A normally closed gas valve shuts when a spring-loaded pusher presses a thin metal diaphragm onto a plastic seat. We need the loose piece between pusher and diaphragm. Heights are from the lower face of the bonnet that guides it, upwards positive.

- **Bonnet:** a 6 mm H8 bore from 1.85 to 4.6 mm, above a 10 mm recess that is open below. The piece must not escape upwards.
- **Pusher:** its flat end, 5.2 mm across, stands at 5.0 mm when shut and 5.55 mm when open.
- **Seat:** a PFA land from 4.9 to 8.4 mm in diameter. Its outer edge lies at −0.02 mm and its inner edge at −0.14 mm. All of it must bear.
- **Diaphragm:** two 0.1 mm plies of nickel alloy, yield 1250 MPa, domed upwards to a 75 mm radius. They must survive ten million closings.
- **Load:** 300 N.
- **Surroundings:** room air at up to 120 °C, with bakes at 200 °C.
- **Quantity:** 5,000 a year.

The diaphragm's life and an evenly loaded seat decide the underside. It is a convex crown of 46 mm radius. Across the land it rises 0.126 mm, against 0.12 mm in the seat, so the whole land bears. Rolling from dome to crown changes the diaphragm's curvature by 1/75 + 1/46 = 0.035 per mm. In one ply that bends to 206,000 × 0.05 × 0.035 / 0.69 = 520 MPa, well under yield, so the foil takes no set. Ten million closings are a matter of fatigue, though. A swing from 0 to 520 MPa is 260 MPa either side of a mean of 260 MPa, as hard on the foil as 260 / (1 − 260 / 1250) = 330 MPa fully reversed. Yield doesn't show that the foil bears this, so its life must be proved by cycling diaphragms on this crown and seat.

The flange is 9.4 mm across. It covers the 8.4 mm land, clears the recess by 0.3 mm a side and cannot pass the 6 mm bore. At 1 mm thick it still has 0.3 mm above it at full lift. A 0.3 mm radius keeps a sharp rim off the foil.

The shank is 5.92 mm, for a free slide, and ends 5 mm above the crown's lowest point, where the pusher meets it. The pusher's 300 / 21 = 14 MPa is little for plain 316 bar. It is turned, polished and passivated.

CAD program (CadQuery, mm):

```python
"""Button."""

import math

import cadquery as cq

BREAK = 0.3
BONNET_BORE = 6
BUTTON_H = 5
BUTTON_FLANGE_D, BUTTON_FLANGE_H, BUTTON_CROWN = 9.4, 1, 0.24  # the diaphragms roll on this R46 crown
PLAY = 0.08  # off each shaft that runs in a bore

r = BUTTON_FLANGE_D / 2
crown_r = (r**2 + BUTTON_CROWN**2) / (2 * BUTTON_CROWN)
crown_mid = (r / 2, crown_r - math.sqrt(crown_r**2 - (r / 2) ** 2))

button = (
    cq.Workplane("XZ")
    .moveTo(0, 0)
    .threePointArc(crown_mid, (r, BUTTON_CROWN))
    .lineTo(r, BUTTON_FLANGE_H)
    .lineTo(0, BUTTON_FLANGE_H)
    .close()
    .revolve(360, (0, 0, 0), (0, 1, 0))
)
rod = (
    cq.Workplane("XY", origin=(0, 0, BUTTON_FLANGE_H))
    .circle((BONNET_BORE - PLAY) / 2)
    .extrude(BUTTON_H - BUTTON_FLANGE_H)
)
button = button.union(rod)
button = button.edges(cq.selectors.NearestToPointSelector((0, 0, BUTTON_CROWN))).fillet(BREAK)
button = button.faces(">Z").edges().chamfer(BREAK)

result = button
```
